A live copper bar enters the column of a seam welder through a tall window. Two identical covers close the window's upper part round the bar.

Datum: the bar's middle where it meets the column's front face.

- Window: 320 mm wide, its top 68 mm above the datum. A separate lower cover ends 524 mm below it.
- Bar: 150 mm wide, 19 mm thick, rising away from the column at 42.5°. It carries pulses of many kiloamperes at 10 V and can't be taken out to fit a cover.
- Fixing: M6 threads in the column, 177 mm either side of the middle, at heights +30, -238 and -507.
- Sheet edges bump against the covers; splash water.
- No gap wide enough for a finger.
- 60 a year.

The bar passes within a millimetre or so of the cover, so the cover must insulate. A steel one could also touch both bar and column and short them. Phenolic laminate 5 mm thick takes the bumps and is routed from sheet.

The joint runs down the middle, so each half slides in from its own side with the bar in place. A half is 196.8 mm wide, which leaves 0.4 mm between the two and laps the window's edge by 37 mm. It reaches 98 mm above the datum, 30 past the window's top.

The notch for the bar reaches 76.5 mm from the middle, 1.5 mm more than half the bar. It is 32 mm high, though the bar is only 19 thick: at 42.5° the bar cuts the cover's plane over 26 mm, climbs another 4.6 mm through its thickness, and needs 1 mm above and below. Three 6.6 mm holes take the screws.

The model, in build123d:

```python
"""Upper throat cover. Two, one turned over, close round the upper bar.

z is the height over the floor, and y = 0 the middle of the cover's thickness.
The brief's datum is at (0, 2.5, 1102); the bar rises toward -y.
"""

from math import atan2, cos, tan
from build123d import *

UP = (0, 0, 1)
RIGHT = (1, 0, 0)
BACK = (0, 1, 0)
FRONT = (0, -1, 0)
CUT = Mode.SUBTRACT


def at(x=0, y=0, z=0, way=UP, x_dir=None):
    """A place on a face, with its own z pointing out of that face."""
    return Location(Plane((x, y, z), x_dir or (RIGHT if abs(way[0]) < 0.9 else BACK), way))


def span(width, middle=0):
    return middle - width / 2, middle + width / 2


T19 = 19.05
CLEAR = {3: 3.4, 4: 4.5, 5: 5.5, 6: 6.6, 8: 9, 10: 11, 12: 13.5}
COVER_W, COVER_T, COVER_Z, ROUTED_R = 394, 5, (220, 578, 1200), 3.5
COVER_SCREW_X, COVER_SCREW_Z = 177, (324, 555, 595, 864, 1132)
BAR_W = 150
UPPER_BAR_Z = 1326.5
UPPER_BAR_Y = (-1275, -245, 38)
UPPER_BAR_ENTRY = 1102
UPPER_BAR_FALL = atan2(UPPER_BAR_Z - UPPER_BAR_ENTRY, -UPPER_BAR_Y[1])


def block(x, y, z, mode=Mode.ADD):
    with Locations((min(x), min(y), min(z))):
        Box(abs(x[1] - x[0]), abs(y[1] - y[0]), abs(z[1] - z[0]), align=Align.MIN, mode=mode)


def drill(d, depth, *places):
    with Locations(*places):
        Cylinder(d / 2, depth, align=(Align.CENTER, Align.CENTER, Align.MAX), mode=CUT)


def outline(points, plane=Plane.XY):
    """A closed sketch through (u, v) or (u, v, corner radius)."""
    with BuildSketch(plane) as sketch:
        Polygon(*[p[:2] for p in points], align=None)
        for u, v, radius in [p for p in points if len(p) == 3 and p[2]]:
            fillet(sketch.vertices().sort_by_distance((u, v, 0))[0], radius)
    return sketch.sketch


def oblong(u, v, radius=0):
    return [(u[0], v[0], radius), (u[1], v[0], radius), (u[1], v[1], radius), (u[0], v[1], radius)]


def along_y(points, y, mode=Mode.ADD):
    extrude(outline(points, Plane.XZ.offset(-min(y))), abs(y[1] - y[0]), dir=BACK, mode=mode)


half = T19 / 2 / cos(UPPER_BAR_FALL) + 1
with BuildPart() as part:
    block((0.2, COVER_W / 2), span(COVER_T), (COVER_Z[1] + 0.5, COVER_Z[2]))
    along_y(oblong(span(BAR_W + 3), (UPPER_BAR_ENTRY - half, UPPER_BAR_ENTRY + half + COVER_T * tan(UPPER_BAR_FALL)), ROUTED_R), span(COVER_T), CUT)
    drill(CLEAR[6], COVER_T, *[at(COVER_SCREW_X, -COVER_T / 2, z, FRONT) for z in COVER_SCREW_Z[2:]])

result = part.part
```
